- A thumb slide that lifts two pawls off a ratchet, to free the blade of a cable cutter.
- Datum: the holding pawl's peg at rest. The plate slides 3 mm toward −x on a flat head plate.
- Holding peg: 3 mm across, at (0, 0). It must be moved first, by at least 2.5 mm.
- Drive peg: 3 mm across, at (−2.5, −19.5). It must be moved second, by at least 1.5 mm. It also travels along y as the handle is squeezed.
- Both pegs jump toward −x at every click of the ratchet, by about 1 mm, and must not drag the plate along.
- Two guide studs, 2.5 mm across, are fixed under it at (4.2, −11.5) and (−14, −14.5).
- Clips on the pegs leave 1.4 mm of height for it.
- The thumb pulls with about 30 N from the +x side.
- Wet gloves. 20,000 a year.

Only a thumb's force acts here, so mild steel DC01, 1.21 mm thick, is enough. It is pierced and blanked in one die, and then the tab is bent up.

The order of lifting lies in the holes. The holding peg stands in an oblong hole, 6.1 × 3.5 mm, whose edge reaches it after 0.2 mm of travel. The drive peg stands in a slot 5.4 mm wide, whose edge reaches it after about 1.3 mm. That leaves 2.8 mm and 1.7 mm of lift. On the other side the pegs have 2.9 mm and 1.1 mm to click without moving the plate.

The slot runs along y and is open at the end, so the drive peg can travel with the handle.

The tab stands along the whole front edge, nearly 29 mm wide and 6.5 mm high, with 2 mm corners, so a gloved thumb finds it. Its inner bend radius equals the sheet thickness, which DC01 takes without cracking.

The part in CadQuery (millimetres):

```python
"""Release plate."""

import math

import cadquery as cq

PLAY = 0.1
RELEASE_T = 1.21
RELEASE_Y, RELEASE_BACK = (-23.5, 5.2), [(-1.5, 5.2, 6), (-21, -6.5, 2), (-17, -23.5, 2)]
SLOT_END, SLOT_W = (-2.45, -11.7), 5.4  # it lies along the path of the drive pawl's peg
OBLONG_AT, OBLONG_L, OBLONG_W = (-1.35, 0), 6.1, 3.5
TAB_X, TAB_H, TAB_R = 7.5, 6.5, 2


def round_off(body, corners):
    for x, y, *radius in corners:
        if radius:
            corner = cq.selectors.NearestToPointSelector((x, y, RELEASE_T / 2))
            body = body.edges("|Z").edges(corner).fillet(radius[0])
    return body


def release_outline(end):
    """The release plate's outline, as far as x = end."""
    (low, high), (x, y), half = RELEASE_Y, SLOT_END, SLOT_W / 2
    slot = [(x - half, low, 1), (x - half, y, half - PLAY), (x + half, y, half - PLAY), (x + half, low, 1)]
    return [(end, high), *RELEASE_BACK, *slot, (end, low)]


root = TAB_X - 2 * RELEASE_T
outline = release_outline(root)
plate = (
    cq.Workplane("XY")
    .polyline([c[:2] for c in outline])
    .close()
    .pushPoints([OBLONG_AT])
    .slot2D(OBLONG_L, OBLONG_W)
    .extrude(RELEASE_T)
)
plate = round_off(plate, outline)

# the tab bends up from the plate's edge
low, high = RELEASE_Y
bend_z = 2 * RELEASE_T
s = math.sqrt(0.5)
tab = (
    cq.Workplane("XZ", origin=(0, high, 0))
    .moveTo(root, 0)
    .threePointArc((root + 2 * RELEASE_T * s, bend_z - 2 * RELEASE_T * s), (TAB_X, bend_z))
    .lineTo(TAB_X, TAB_H)
    .lineTo(TAB_X - RELEASE_T, TAB_H)
    .lineTo(TAB_X - RELEASE_T, bend_z)
    .threePointArc((root + RELEASE_T * s, bend_z - RELEASE_T * s), (root, RELEASE_T))
    .close()
    .extrude(high - low)
    .edges("|X")
    .edges(">Z")
    .fillet(TAB_R)
)

result = plate.union(tab)
```
